A mower's wheel must come off its drive shaft in a hire yard, yet carry 80 N m and a lengthwise blow of 1,500 N without working loose. Take the shaft's 22 mm section as datum: its 1:10 cone narrows outward and runs from 21 mm inboard to 17 outboard, where an M16 thread starts for a nut tightened to 100 N m over a 30 mm washer; a 6 mm wide key, 28 long, is centred on the datum with its top 13.5 from the axis. The rim is a 4 mm disc with a 40.4 mm bore and four 9 mm holes on a 70 mm circle; its inner face belongs 10 outboard and is flat to 116 mm diameter. The gearbox ends 21.5 inboard. Mud and water reach everything, and 1,200 hubs are made yearly.

The cone does the work. A nut at 100 N m pulls with about 100 / (0.2 × 0.016) = 31 kN, and at a friction of 0.12 the taper then holds some 240 N m, three times the peak. The key is a second safeguard.

I turn the hub from C45, bore the taper while it is held by the finished flange so that the two run true, then broach, tap and zinc plate it.

It is 38 mm long, from 19 inboard to 19 outboard. The outer end stands 2 mm beyond the shaft's cone, so the nut can always draw it tight, and the inner end clears the gearbox by 2.5. The 38 mm body leaves 5.2 mm over the keyway. An 88 mm flange, 10 thick, gives the M8 threads their depth, and a 40 mm spigot centres the rim, so the bolts needn't.

CAD program (CadQuery, mm):

```python
"""Wheel hub. z = 0 is its inner end, 19 mm inboard of the shaft's 22 mm section, and z runs outboard.

HUB_Z, HUB_KEY_Z, WHEEL_Z and the z of cone_radius count from the frame's side instead, 83 mm inboard of that section.
"""

import math
import cadquery as cq

LEAD_IN = 0.5
HALF = 300
TRACK = 790
HUB_SEAT = 22
HUB_TAPER = 10
KEYS = {4: (4, 2.5, 1.8), 5: (5, 3, 2.3), 6: (6, 3.5, 2.8), 8: (7, 4, 3.3)}  # DIN 6885, by width: height, depth in shaft, in hub
HUB_KEY = (6, 28)
HUB_Z, HUB_L, HUB_BODY, HUB_FLANGE, HUB_FLANGE_T, HUB_SPIGOT, HUB_PCD = 64, 38, 38, 88, 10, 40, 70
WHEEL_Z, RIM_DISC = TRACK / 2 - HALF, 4
HUB_FACE = WHEEL_Z - RIM_DISC / 2 - HUB_Z
HUB_KEY_Z = HUB_Z + HUB_L / 2


def chamfered(profile):
    """The points of a turned profile (r, z) or (r, z, chamfer)."""
    points = []
    for before, here, after in zip(profile[-1:] + profile, profile, profile[1:] + profile[:1]):
        if len(here) == 2:
            points.append(here)
            continue
        for other in (before, after):
            share = here[2] / math.dist(here[:2], other[:2])
            points.append((here[0] + share * (other[0] - here[0]), here[1] + share * (other[1] - here[1])))
    return points


def turned(profile):
    """A turned piece, revolved about Z."""
    return cq.Workplane("XZ").polyline(chamfered(profile)).close().revolve(360, (0, 0, 0), (0, 1, 0))


def hub_keyway(bore, key, length):
    """The broached keyway of a hub, toward +X."""
    width = key[0]
    reach = bore / 2 + KEYS[width][2]
    return cq.Workplane("XY").center(reach / 2, 0).rect(reach, width).extrude(length)


def cone_radius(z):
    return HUB_SEAT / 2 - (z - HUB_KEY_Z) / HUB_TAPER / 2


WHEEL_HUB = [(cone_radius(HUB_Z), 0, LEAD_IN), (HUB_BODY / 2, 0, LEAD_IN), (HUB_BODY / 2, HUB_FACE - HUB_FLANGE_T), (HUB_FLANGE / 2, HUB_FACE - HUB_FLANGE_T, LEAD_IN),
             (HUB_FLANGE / 2, HUB_FACE, LEAD_IN), (HUB_SPIGOT / 2, HUB_FACE), (HUB_SPIGOT / 2, HUB_L, 1), (cone_radius(HUB_Z + HUB_L), HUB_L, LEAD_IN)]
WHEEL_BOLTS = [(HUB_PCD / 2 * math.cos(math.radians(a)), HUB_PCD / 2 * math.sin(math.radians(a))) for a in (45, 135, 225, 315)]

hub = (
    turned(WHEEL_HUB)
    .cut(hub_keyway(HUB_SEAT, HUB_KEY, HUB_L))
    .cut(cq.Workplane("XY").pushPoints(WHEEL_BOLTS).circle(8 / 2).extrude(HUB_L))
)

result = hub
```
